A linear actuator bends the elbow of a small robot's arm, and its foot hangs on this pin between the arm's two side plates. From the arm's middle plane, the plates' inner faces are 17.6 mm to each side; each plate is 7.94 mm thick and has a reamed 8 mm hole. The actuator's eye, 8.8 mm wide with an 8.05 mm bore, sits in the middle, and loose spacers fill the rest. The actuator pushes or pulls with 1400 N and swings slowly through a small angle. The pin must not work its way out, and must come out for service from either side. It is used outdoors, and one robot needs one pin, so 40 a year.

Bending decides the material. Each plate takes 700 N, and from the middle of a plate to the middle of half the eye is 19.4 mm, so the pin sees 13.6 N m. On an 8 mm diameter that is about 270 MPa, close to the yield of 6061 aluminium. I turn it from 42CrMo4, which has ample reserve. This steel rusts outdoors and could then seize in the plates, so the pin is blackened, and greased whenever it is fitted.

The diameter is 7.98 mm, a close sliding fit in the reamed holes, so the pin itself carries the force. Its length of 51.1 mm ends level with the plates' outer faces.

Each end has an M5 thread, 12 mm deep, for a screw and washer that only keep the pin in. The swinging eye could work the screws loose, so they go in with medium-strength thread locker, on threads kept free of grease. The tapping holes stop 12 mm from the middle, so the section is solid where the moment is greatest.

CAD program (FreeCAD, mm):

```python
"""Anchor pin. It bears the actuator's force in reamed holes of both arm plates; its screws only keep it in."""

import FreeCAD as App
import Part
from FreeCAD import Vector

LEAD_IN = 0.4
DOWEL_FIT = 0.02  # off the reamed hole
PITCH = {3: 0.5, 4: 0.7, 5: 0.8, 6: 1.0, 8: 1.25, 12: 1.0, 15: 1.0, 16: 1.5}
ARM_GAP = 35.2
ARM_T = 7.94
ANCHOR_D = 8


def bore(shape, places, d, depth):
    for point, direction in places:
        shape = shape.cut(Part.makeCylinder(d / 2, depth, point, direction))
    return shape


def tapped(shape, places, m, depth, blind=False):
    shape = bore(shape, places, m, depth)
    if blind:
        shape = bore(shape, places, m - PITCH[m], depth + 2 * PITCH[m])
    return shape


ARM_HALF = ARM_GAP / 2 + ARM_T

pin = Part.makeCylinder((ANCHOR_D - DOWEL_FIT) / 2, 2 * ARM_HALF, Vector(0, 0, -ARM_HALF))
pin = pin.makeChamfer(LEAD_IN, [e for e in pin.Edges if isinstance(e.Curve, Part.Circle)])
pin = tapped(pin, [(Vector(0, 0, end * ARM_HALF), Vector(0, 0, -end)) for end in (1, -1)], 5, 12, blind=True)

result = pin
Part.show(result)
```
